A maple air chest, part of a small bellows, has its ducts and wind chamber cut in from the back. Something must close them airtight. Datum: the chest's lower edge at its right side, seen from the front.

- The chest's back is 25.5 mm wide and 25 mm high, and stands on a brass plate.
- The open chamber measures up to 15 x 15.5 mm and holds air at up to 1 kPa.
- One side of the pump draws its air through this part, 11.4 mm to the left and 20.5 mm up. A leather flap of 3.6 x 4.8 mm is glued over that inlet on the inner side, within a pocket of 6 x 5.5 mm.
- The case's rear wall stands 1.5 mm behind the chest. The ledge under that wall reaches further in, to 1.3 mm behind the chest, at 1.7 to 3 mm up.
- It stays on for good, in rooms with changing humidity.
- 120 a year.

Sealing and staying flat matter here; strength does not. A strip across the 15 mm opening, 1 mm thick, sees about 0.2 MPa at 1 kPa.

The cover is therefore a plain sheet of maple, 1 mm thick, laser-cut. The same wood as the chest takes the same glue and moves in a similar way with humidity, provided that its grain runs the same way as the chest's. Maple moves far more across the grain than along it, so a crossed sheet would warp or strain the glue; the sheet must be laid in the laser accordingly. It also leaves 0.5 mm to the rear wall, so the inlet can draw air from behind, and 0.3 mm to the ledge below.

It covers the whole width of the chest, which gives every duct a glued border. Its lower edge stays 0.1 mm above the brass plate, so that the chest stands on its own foot and not on the cover. The one opening is a 2 mm round inlet, small enough for the flap to overlap on every side.

The part in build123d (millimetres):

```python
"""Chest cover, seen from the front: x to the right, y up, z forward to the chest. The brief's datum lies at x = -12.5, y = 19.5."""

import math
from build123d import *
from build123d import SkipClean

BED_Z = 17.5
BED_T = 2
BED_TOP = BED_Z + BED_T
APEX = (-16.75, 57.5)
BOARD_STEP = 6.7
BOARD_FROM = 41
CHEST_X = (-38, -12.5)
CHEST_TOP = 44.5
COVER_T = 1
INLET_Z = 40
THREAD_PITCH = {0.6: 0.15, 1.2: 0.25, 1.4: 0.3, 1.6: 0.35, 2: 0.4}


def polar(r, angle, about=(0, 0)):
    return about[0] + r * math.cos(math.radians(angle)), about[1] + r * math.sin(math.radians(angle))


def outline(points):
    """A face through the points; a third figure is the radius of the arc that leads to a point (positive: clockwise)."""
    with BuildLine() as rim:
        for a, b in zip(points, [*points[1:], points[0]]):
            RadiusArc(a[:2], b[:2], b[2]) if len(b) > 2 else Line(a[:2], b[:2])
    face = Face(rim.wire())
    return face if face.normal_at().Z > 0 else -face


def pierce(holes):
    """Cuts the holes; a blind one ends in its drill's point, and a blind thread has two pitches of core hole below it."""
    tools = []
    for h in holes:
        r, deep, lead = h["d"] / 2, h["depth"], 0.3
        rim = [(h["sink"] / 2, -lead), (h["sink"] / 2, 0), (r, h["sink"] / 2 - r)] if h["sink"] else [(r, -lead)]
        foot = [(r, deep), (0, deep + 0.6 * r * h["blind"])]
        if h["blind"] and h["how"] == "tap":
            core, floor = r - THREAD_PITCH[h["d"]] / 2, deep + 2 * THREAD_PITCH[h["d"]]
            foot = [(r, deep), (core, deep), (core, floor), (0, floor + 0.6 * core)]
        drill = Solid.revolve(Plane.XZ * outline([(0, -lead), *rim, *foot]), 360, Axis.Z)
        tools.append(Plane(h["at"], z_dir=h["way"]) * drill)
    if tools:
        with SkipClean():
            add(tools, mode=Mode.SUBTRACT)


def disc(d, at=(0, 0)):
    return Pos(*at) * Face(Wire([Edge.make_circle(d / 2)]))


def oblong(x, y):
    return outline([(x[0], y[0]), (x[1], y[0]), (x[1], y[1]), (x[0], y[1])])


def on_board(k, r, across=0.0):
    """The place r from the apex on board k (0 is the right one), and across to its left."""
    return polar(across, -180 - k * BOARD_STEP, polar(r, -90 - k * BOARD_STEP, APEX))


TAPER = math.radians(BOARD_STEP / 2)
GAPS = [on_board(k + 0.5, BOARD_FROM / math.cos(TAPER)) for k in range(3)]
t = COVER_T
shapes = oblong(CHEST_X, (BED_TOP + 0.1, CHEST_TOP))
holes = ()
windows = disc(2, (GAPS[1][0], INLET_Z))

with BuildPart() as piece:
    with BuildSketch():
        add(shapes)
        if windows:
            add(windows, mode=Mode.SUBTRACT)
    extrude(amount=t)
    pierce(holes)

result = piece.part
```
